Eight lamps face down inside the belly of an indoor quadcopter, and this cover turns them into one soft glow while letting cooling air in. From the frame's underside (z = 0) and the upright axis, it hangs on a fixed lip of 27.7 mm radius between z = -6.5 and -5.3, with a bore of 28.25 mm radius above the lip and stops at z = -2.5, and is pushed in from below through a landing ring of 29.8 mm inside radius. Boards and wires inside reach radius 25.3 and z = -23; the lamps sit within 16 mm of the axis at z = -20. Blade tips pass 30.7 mm from the axis near z = -11. The floor lies at z = -50, and the legs give about 3 mm in a hard landing. At least 100 mm² of inlet is wanted in the underside with no lamp visible through it. Yearly need: 5,000.

I mould it in milky polypropylene at 0.8 mm, light and a good diffuser. The rim's radius is 27.6 mm, which leaves about 3 mm to the blades. A short spigot above the rim carries four barbs, 8 mm wide. They reach radius 28.1, pass the landing ring and catch 0.4 mm over the lip at any angle.

The bottom stops 3.95 mm above the floor, so a hard landing leaves nearly 1 mm.

Plain holes underneath would show the lamps. The inlet is instead an upright slit at 16 mm radius, 1.8 mm high and facing the axis, outside the ring of lamps. Its 24 ribs, 1.1 mm wide, carry the middle of the dome and bring the melt out from the gate at the pole. The opening is (2π × 16 - 24 × 1.1) × 1.8 = 133 mm². The mould's halves shut on each other there, so no slide is needed.

CAD program (build123d, mm):

```python
"""Lower dome; z = 0 is its rim, which hangs 5.45 below the frame's underside."""

import math
from build123d import *

SHUT_OFF = 3
WALL = 0.8
CATCH, CATCH_PLAY = 0.4, 0.15  # depth and end play of the dome's snaps
CROWN = 1.1  # wall of the dome under the gate
HOOK_W, HOOK_L = 8, 2.8
DOME_SIDE = ((27.6, 0), (27.2, -11.5), (25.3, -24.5), (21.5, -34), (14, -39.8), (0, -41.6))
LOUVRE_R, LOUVRE_H = 16, 1.8  # the dome's air inlet: an upright slit that faces the axis and lies outside the ring of lamps, so that no lamp shows through it
LOUVRE_POLE = DOME_SIDE[-1][1] + 1  # the dome's middle is flatter than its side, and keeps clear of the floor when the legs give
LOUVRE_RIBS, LOUVRE_RIB = 24, (1.8, 1.1)  # they carry the dome's middle: number; length and width
PLAY = 0.1


def between(rows, t):
    """The sizes at t, from rows (t, size, ...)."""
    a, b = next((a, b) for a, b in zip(rows, rows[1:]) if t <= b[0] + 1e-9)
    return [p + (q - p) * (t - a[0]) / (b[0] - a[0]) for p, q in zip(a[1:], b[1:])]


def outline(points, plane=Plane.XZ):
    """A flat face through corner points."""
    return plane * Face(Wire.make_polygon(points))


def curve(points, tangents=None):
    """A smooth line through (radius, height) points, in the XZ plane."""
    return Edge.make_spline([Vector(r, 0, z) for r, z in points], tangents and [Vector(r, 0, z) for r, z in tangents])


def sector(face, width):
    """A section turned about z, between two parallel sides a width apart, centred on +x."""
    return Solid.revolve(face, 60, Axis.Z).rotate(Axis.Z, -30) & Solid.make_box(50, width, 100, Plane((0, -width / 2, -50)))


def closed_side(side):
    """The side of a shell that closes level on its axis."""
    return curve(side, ((-0.03, math.copysign(1, side[-1][1])), (-1, 0)))


def inward(line, steps=16, end_wall=WALL):
    """Points one wall inside a shell's side."""
    wall = lambda t: math.copysign(WALL + (end_wall - WALL) * t ** 4 * (5 - 4 * t), (line @ 1 - line @ 0).Z)
    return [((line @ t).X - wall(t) * (line % t).Z, (line @ t).Z + wall(t) * (line % t).X) for t in (k / steps for k in range(steps + 1))]


def bowl_section(side):
    """The wall of a closed shell whose rim lies on z = 0."""
    line = closed_side(side)
    start = line % 0
    inner = [(side[0][0] - WALL / abs(start.Z), 0), *inward(line, end_wall=CROWN)[1:-1], (0, side[-1][1] - math.copysign(CROWN, side[-1][1]))]
    with BuildSketch(Plane.XZ) as section:
        with BuildLine():
            for points in (side, inner):
                Spline(points, tangents=((start.X, start.Z), (-1, 0)))
            Line(side[0], inner[0])
            Line(side[-1], inner[-1])
        make_face()
    return section.sketch


def louvre_lip():
    """The height of the dome's inner face at the louvre."""
    inner = inward(closed_side(DOME_SIDE), 64, CROWN)
    return between(inner[::-1], LOUVRE_R)[0]


def louvre_room(depth=0):
    """The room inside the louvre, under a depth in the wall of the dome's middle (0 outside, 1 inside); the middle rises from the pole to the slit's upper edge."""
    floor, lip, lean = DOME_SIDE[-1][1] - 1, louvre_lip(), math.tan(math.radians(SHUT_OFF))
    side = lambda z: (LOUVRE_R - lean * (z - lip), z)
    edge = side(lip + LOUVRE_H + depth * 1.25 * WALL)
    with BuildPart() as room:
        with BuildSketch(Plane.XZ):
            with BuildLine():
                TangentArc((0, LOUVRE_POLE + depth * CROWN), edge, tangent=(1, 0))
                Polyline(edge, side(floor), (0, floor), (0, LOUVRE_POLE + depth * CROWN))
            make_face()
        revolve(axis=Axis.Z)
    return room.part


r, middle, hollow = DOME_SIDE[0][0], louvre_room(1), louvre_room()
spigot = outline([(r - WALL + 0.02, 0), (r - 0.02, 0), (r - 0.04, HOOK_L - 0.4), (r - 0.2, HOOK_L), (r - WALL + 0.08, HOOK_L)])
barb = outline([(r - 0.3, CATCH_PLAY), (r + PLAY + CATCH, CATCH_PLAY), (r + PLAY + CATCH, 0.6), (r - 0.3, HOOK_L)])
with BuildPart() as dome:
    revolve(bowl_section(DOME_SIDE), Axis.Z)
    revolve(spigot, Axis.Z)
    with PolarLocations(0, 4):
        add(sector(barb, HOOK_W))
    add(middle)
    add(hollow, mode=Mode.SUBTRACT)
    with BuildSketch(Plane.XY.offset(louvre_lip() - 0.3)):
        with PolarLocations(LOUVRE_R, LOUVRE_RIBS, 180 / LOUVRE_RIBS):
            Rectangle(*LOUVRE_RIB)
    extrude(amount=LOUVRE_H + 0.6)

result = dome.part
```
